Two swinging arms carry a robot's front roller, and this bar joins them so that they move as one. The arms' inner faces are 168 mm apart. At each end an M5 stud passes through the 3 mm arm, reaches 9 mm beyond it and clamps the arm against the bar. The studs are also the lower stops: with a 100 N hand on the roller each rests on the frame with 111 N, 26 mm outside the arm's middle. A sensor holder with a bore of 7.3 mm across flats slides on and must not turn; its M3 set screw presses on the bar. Elastic loops of 5 mm tube hook round the bar 77.5 mm from its middle. It works indoors, and one is made a year.

The holder's bore asks for a 7 mm hexagon, which also gives the set screw a flat. Stock hexagon in stainless 303 needs only sawing to 168 mm and work on its ends, and it stays clean without a coating.

The stops bend the bar. Each gives 111 N x 26 mm = 2.9 N m, constant between the arms. The weakest section is at the threads, where an M5 hole leaves about 28 mm³ of section modulus, so the stress is about 103 MPa. That is at most about half of what this steel yields at.

Each end is drilled 16 mm deep and threaded for 13 mm, so a stud that reaches in 9 mm tightens on the arm and never on the bottom of the hole.

The lathe takes off only the hexagon's corners at the ends. The face stays a full 7 mm across, because the arm is clamped against it.

CAD program (CadQuery, mm):

```python
"""Cross bar."""

import math
import cadquery as cq

HEX = 7
M5 = 5
core, thread, drilled = 4.2, 13, 16  # tapped holes: core, depth of thread, depth drilled
ARM_X = 84

length = 2 * ARM_X
lead_in = 0

corner, end = HEX / math.sqrt(3), HEX / 2 - lead_in

envelope = (
    cq.Workplane("XZ")
    .polyline([
        (0, 0),
        (end, 0),
        (corner + 1, corner + 1 - end),
        (corner + 1, length - corner - 1 + end),
        (end, length),
        (0, length),
    ])
    .close()
    .revolve(360, (0, 0, 0), (0, 1, 0))
)

bar = cq.Workplane("XY").polygon(6, 2 * corner).extrude(length).intersect(envelope)
for tapped_end in (">Z", "<Z"):
    bar = (
        bar.faces(tapped_end)
        .workplane(origin=(0, 0, 0))
        .cboreHole(core, M5, thread, drilled)
    )

result = bar
```
